- Joins the two legs of a humanoid serving robot to its single spine.
- Datum: the plate's centre, x sideways, y fore and aft, mm.
- Below: two leg flanges, 76 square, centred at x = ±98, each with four M8 threads on a 56 square and a 24 hole for cables.
- Above: a 40 square steel tube stands on the centre and carries torso, arms and tray.
- Also below: a thin strap for the hip's shells, 80 wide, across the centre.
- The shells leave 140 to each side at y = ±40.
- Loads from the spine: 230 N down, 33 N m forward from a full tray, and 30 N m more from a push in any direction.
- Indoors, enclosed. 120 a year.

The spine stands between the legs, so a forward load twists the plate on both sides of it. At worst that is 63 N m, half to each side. A 76 mm wide plate of 6 mm steel then sees 3 × 31,500 / (76 × 6²) = 35 MPa. A sideways push bends it to about the same level, 15,000 / 456 = 33 MPa.

I make it one flat laser-cut plate, 272 × 76 mm, exactly as wide as the two flanges and the space between them, with 10 mm corners that stay inside the shells. The eight M8 holes are 9 mm, so the plate drops onto both legs even if they stand slightly out of pitch. Two 24 mm holes continue the flanges' cable ways, and there is a 16 mm hole in the centre. The spine and the strap are welded on. Flat plate gives the weld jig a true face, and the frame is powder coated in one go.

CAD program (build123d, mm):

```python
"""Hip plate."""

from build123d import *

SIDES = (1, -1)  # the robot's left (+x), then its right; it faces -y
LEG_X = 98
CLEAR = {3: 3.4, 4: 4.5, 5: 5.5, 6: 6.6, 8: 9}
FLANGE_W, FLANGE_R, FLANGE_SCREWS, FLANGE_BORE = 76, 10, 56, 24
HIP_PLATE_T = 6
CABLE_HOLE = 16


def four(x, y):
    return [(sx * x, sy * y) for sx in SIDES for sy in SIDES]


def flange_screws():
    return [(s * LEG_X + x, y) for s in SIDES for x, y in four(FLANGE_SCREWS / 2, FLANGE_SCREWS / 2)]


def leg_holes(d):
    return [(d, flange_screws()), (FLANGE_BORE, [(s * LEG_X, 0) for s in SIDES])]


face = RectangleRounded(2 * LEG_X + FLANGE_W, FLANGE_W, FLANGE_R)
thickness = HIP_PLATE_T
holes = leg_holes(CLEAR[8]) + [(CABLE_HOLE, [(0, 0)])]

with BuildPart() as plate:
    with BuildSketch():
        add(face)
        for d, places in holes:
            with Locations(*places):
                Circle(d / 2, mode=Mode.SUBTRACT)
    extrude(amount=thickness)

result = plate.part
```
